Loose balls would roll out of a gripper jaw's grooves unless both ends of its foot are closed. Datum: middle of the foot's lower edge, seen from the end. The foot is 9.96 mm wide and 6.3 mm high, with M2 threads at ±2.3 mm, 3.5 mm up. Balls of 2.381 mm run at ±5.4 mm, 2.2 mm up, a third in the foot, a third in the rail and the rest in the gap between. The rail's walls stand at ±5.8 mm, its floor 0.5 mm below the foot, and its grooves follow the balls.

On the inner ends the parts of two facing jaws meet and end the closing stroke, with up to 85 N. There is 0.6 mm from foot to meeting plane, and the screws, with 3 mm countersunk heads, must not touch. Four per gripper: 200,000 a year.

With 0.6 mm of room this is a sheet part: stainless 304, stamped, countersunk and tumbled. The same plate serves all four ends.

The foot is narrower than the ball rows, so a plain rectangle would stop at the middle of neither ball. An ear on each side reaches out to 6.2 mm, 0.4 mm into the rail's groove. Its tip is rounded to 0.8 mm about the ball's own centre. That stands squarely in the ball's way, yet clears the groove by nearly 0.4 mm round the tip, and by 0.28 mm where the ear's straight flanks pass the groove's edges.

The lower corners are cut away at 45° up to the ears, and the top stays 0.5 mm below the foot's upper edge.

Two plates meet face to face, so 85 N spreads over a broad area. The countersinks are 3.3 mm wide and set the screw heads 0.05 mm below the surface. The plates take the blow and the screws do not.

CAD program (CadQuery, mm):

```python
"""Stop plate."""

from math import sqrt
import cadquery as cq

BODY_H = 53
CHANNEL_FLOOR = 4.4
RACE_Y = 5.4
RACE_Z = 7.1
OVERALL_H = 85
JAW_T = 10
POST_FLAT = 20
POST_ROOT_R = 0.8
FOOT_LIFT = 0.5
PLATE_T, PLATE_DROP, PLATE_R, EAR_R = 0.6, 0.5, 0.5, 0.8
PLATE_SCREW_PITCH = 4.6
PLATE_SCREW_Z = 3.5
PLATE_SCREW_HEAD = 3
PLATE_HOLE_D = 2.5
PLATE_SCREW_RIM, PLATE_SCREW_SUNK = 0.1, 0.05  # the inner plates meet, not their screws
PLATE_SINK_D = PLATE_SCREW_HEAD + 2 * (PLATE_SCREW_RIM + PLATE_SCREW_SUNK)
JAW_Z = BODY_H + CHANNEL_FLOOR + FOOT_LIFT
JAW_H = OVERALL_H - JAW_Z
FOOT_H = JAW_H - POST_FLAT - POST_ROOT_R
JAW_RACE_Z = BODY_H + RACE_Z - JAW_Z


def stop_plate_corners():
    """(x, y, radius) round the plate; an ear reaches into each raceway."""
    apex = RACE_Y + EAR_R * sqrt(2)
    flank = apex - JAW_T / 2
    half = [(apex - JAW_RACE_Z, 0, PLATE_R), (apex, JAW_RACE_Z, EAR_R), (JAW_T / 2, JAW_RACE_Z + flank, PLATE_R), (JAW_T / 2, FOOT_H - PLATE_DROP, PLATE_R)]
    return half + [(-x, y, r) for x, y, r in reversed(half)]


corners = stop_plate_corners()
plate = cq.Workplane("XY").polyline([(x, y) for x, y, _ in corners]).close().extrude(PLATE_T)
for x, y, radius in corners:
    corner = cq.selectors.NearestToPointSelector((x, y, PLATE_T / 2))
    plate = plate.edges("|Z").edges(corner).fillet(radius)

plate = (
    plate.faces(">Z")
    .workplane(origin=(0, PLATE_SCREW_Z, PLATE_T))
    .pushPoints([(-PLATE_SCREW_PITCH / 2, 0), (PLATE_SCREW_PITCH / 2, 0)])
    .cskHole(PLATE_HOLE_D, PLATE_SINK_D, 90)
)

result = plate
```
